On the 12 mm journal of a ball screw, a lock nut must press on a bearing's inner ring that lies deep in a bore, and this piece carries the force between them: 200 N of preload while turning at up to 2,400 rpm, and 3.8 kN if the motor stalls. Measured from the screw's shoulder, the ring's face is at 24 and is 17 across, the 28 mm bore around it ends at 34, and the M12 × 1 thread runs from 25 to 39. The nut is 8 thick, and its M3 set screw, 5.5 from the face that presses, must be reachable from the side; 300 a year.

Length is the choice that matters. At 7 mm the nut sits from 31 to 39, so all of it is on the thread. Its set screw is then at 36.5, with the edge of its hole 1 mm outside the bore. A collar 5 mm long would leave that hole partly inside.

The outside is 16, so the collar presses on the 17 mm inner ring and can't touch the seal or the outer ring. The 12.1 bore slides over the journal and its thread.

It is turned from free-cutting steel bar and faced parallel, because a wedge would tilt the inner ring and bend the journal. Stress is no concern: a stall's 3,800 N on the 60 mm² left inside the 0.3 chamfers is 63 MPa. Blackening protects it from rust only while it is oiled, and adds almost no thickness.

The model, in OpenSCAD:

```openscad
// Spacer collar. Between the lock nut and the nearer inner ring: it brings the nut's set screw and 5 mm of its flats out of the bore.
//
// The face against the ring lies on z = 0, which is 24 from the screw's shoulder, and z points to the nut.

$fn = 96;

FIXED_BEARING = [12, 28, 8];  // 7001: bore, outside, width
BEARING_EDGE = 0.3;
SHOULDER_L = 8;
PAIR_L = 2 * FIXED_BEARING[2] + SHOULDER_L;
COLLAR_D = 16;
COLLAR_BORE = 12.1;
LOCK_T = 8;
JOURNAL_L = 39;
COLLAR_L = JOURNAL_L - LOCK_T - PAIR_L;

module collar() {
    ri = COLLAR_BORE / 2;
    ro = COLLAR_D / 2;
    c = BEARING_EDGE;

    rotate_extrude()
        polygon([
            [ri + c, 0],
            [ro - c, 0],
            [ro, c],
            [ro, COLLAR_L - c],
            [ro - c, COLLAR_L],
            [ri + c, COLLAR_L],
            [ri, COLLAR_L - c],
            [ri, c]
        ]);
}

collar();
```
